- Job: close the clamp on a racing quadcopter's four arms from below, and carry the battery. All positions are from the frame's middle, x forward, y left.
- M3 screws from above end in this plate at (23, ±23) and (−27, ±25.5), pulling up to 220 N each. The battery lies underneath, so nuts can't be used.
- M3 screws from below pass it at (±15.25, ±15.25); their 5.7 mm heads bear on its underside.
- Board screws with 5.7 mm heads, and their key, must pass at (±10, ±10).
- A 20 mm battery strap runs across its upper face along y, centred on x = 0. The battery pulls down on it with 24 N at full thrust.
- A rubber pad of 32 × 34 mm, 3 mm thick, is glued under its middle and holds the battery off the screws' heads and tips. Its notches, 7 mm wide, leave the places at (±10, ±10) and (±15.25, ±15.25) free.
- It must not conduct. Outdoor use; 150 a year.

This plate works as the nut for the four outer arm screws. Phenolic laminate, 2 mm thick, insulates and takes an M3 thread of four turns, which I estimate to strip near 650 N. That is three times the 220 N crash load. It is routed from sheet, then tapped.

Only the screws, the strap and the pad need material, so the outline is a cross: an ear of 4.75 mm radius at each outer screw, with bays between the ears at front and rear. At the sides the waist is 36 mm wide, and the strap comes out over it. The 24 N arrives there as 12 N a side, close to the inner screws.

The inner screws have 3.2 mm clearance holes. Four 6 mm holes let the board screws' heads through. There is also a 6 mm hole in the middle.

CAD program (FreeCAD, mm):

```python
"""Cross plate."""

from math import acos, atan2, cos, degrees, hypot, radians, sin, tan

import FreeCAD as App
import Part
from FreeCAD import Vector

PLATE_T = 2
M3 = 3
M3_CLEAR = 3.2
STACK_LARGE = 30.5
STACK_SMALL = 20
FRONT_SCREW, REAR_SCREW = (23, 23), (-27, 25.5)
HEAD_ROOM_D = 6  # lets the head of a board's M3 screw through
WAIST_R = 3
WAIST_Y = 18
WAIST_X = (-9, 10)
EAR_R = 4.75
CROSS_BAY, CROSS_HOLE_D = (17, 7, 8), 6  # x, y and radius of the bays between its ears, and its middle hole


def both(*points):
    """Each point, and its twin on the right side."""
    return [(x, side * y) for x, y in points for side in (1, -1)]


def square(pitch):
    return both((pitch / 2, pitch / 2), (-pitch / 2, pitch / 2))


def polar(start, length, angle):
    return Vector(start[0] + length * cos(radians(angle)), start[1] + length * sin(radians(angle)), 0)


def rounded(before, corner, after, radius):
    """Start, middle and end of the arc that rounds a corner."""
    u = (before - corner).normalize()
    v = (after - corner).normalize()
    half = u.getAngle(v) / 2
    reach = radius / tan(half)
    middle = corner + (u + v).normalize() * (radius / sin(half) - radius)
    return corner + u * reach, middle, corner + v * reach


def symmetric(left_half):
    def twin(point):
        return Vector(point.x, -point.y, 0)

    return left_half + [(twin(end), twin(middle), twin(start)) for start, middle, end in reversed(left_half)]


def clamp_plate_outline(front, rear):
    """An ear at each outer arm screw and a waist between; front and rear are the corners of the bays."""
    def tangent(centre, point, way):
        reach = hypot(point[0] - centre[0], point[1] - centre[1])
        return polar(centre, EAR_R, degrees(atan2(point[1] - centre[1], point[0] - centre[0]) + way * acos(EAR_R / reach)))

    def ear(centre, before, after):
        start, end = tangent(centre, before, 1), tangent(centre, after, -1)
        outward = Vector(end.y - start.y, start.x - end.x, 0).normalize()
        return start, Vector(centre[0], centre[1], 0) + outward * EAR_R, end

    waist = [Vector(WAIST_X[1], WAIST_Y, 0), Vector(WAIST_X[0], WAIST_Y, 0)]
    front_bay = Vector(front[0], front[1], 0)
    rear_bay = Vector(rear[0], rear[1], 0)
    front_ear = ear(FRONT_SCREW, front_bay, waist[0])
    rear_ear = ear(REAR_SCREW, waist[1], rear_bay)
    arcs = symmetric([
        rounded(Vector(front[0], -front[1], 0), front_bay, front_ear[0], front[2]),
        front_ear,
        rounded(front_ear[2], waist[0], waist[1], WAIST_R),
        rounded(waist[0], waist[1], rear_ear[0], WAIST_R),
        rear_ear,
        rounded(rear_ear[2], rear_bay, Vector(rear[0], -rear[1], 0), rear[2])])

    edges = []
    for arc, following in zip(arcs, arcs[1:] + arcs[:1]):
        edges.append(Part.Arc(*arc).toShape())
        edges.append(Part.LineSegment(arc[2], following[0]).toShape())
    return Part.Face(Part.Wire(edges))


def holes(points, diameter):
    return [Part.makeCylinder(diameter / 2, PLATE_T, Vector(x, y, 0)) for x, y in points]


plate = clamp_plate_outline(CROSS_BAY, (-CROSS_BAY[0], *CROSS_BAY[1:])).extrude(Vector(0, 0, PLATE_T))

cutters = holes([(0, 0)], CROSS_HOLE_D)
cutters += holes(both(FRONT_SCREW, REAR_SCREW), M3)  # tapped for the outer arm screws
cutters += holes(square(STACK_LARGE), M3_CLEAR)
cutters += holes(square(STACK_SMALL), HEAD_ROOM_D)  # a small stack's screws and their key pass here, with the strap drawn out

result = plate.cut(cutters)
Part.show(result)
```
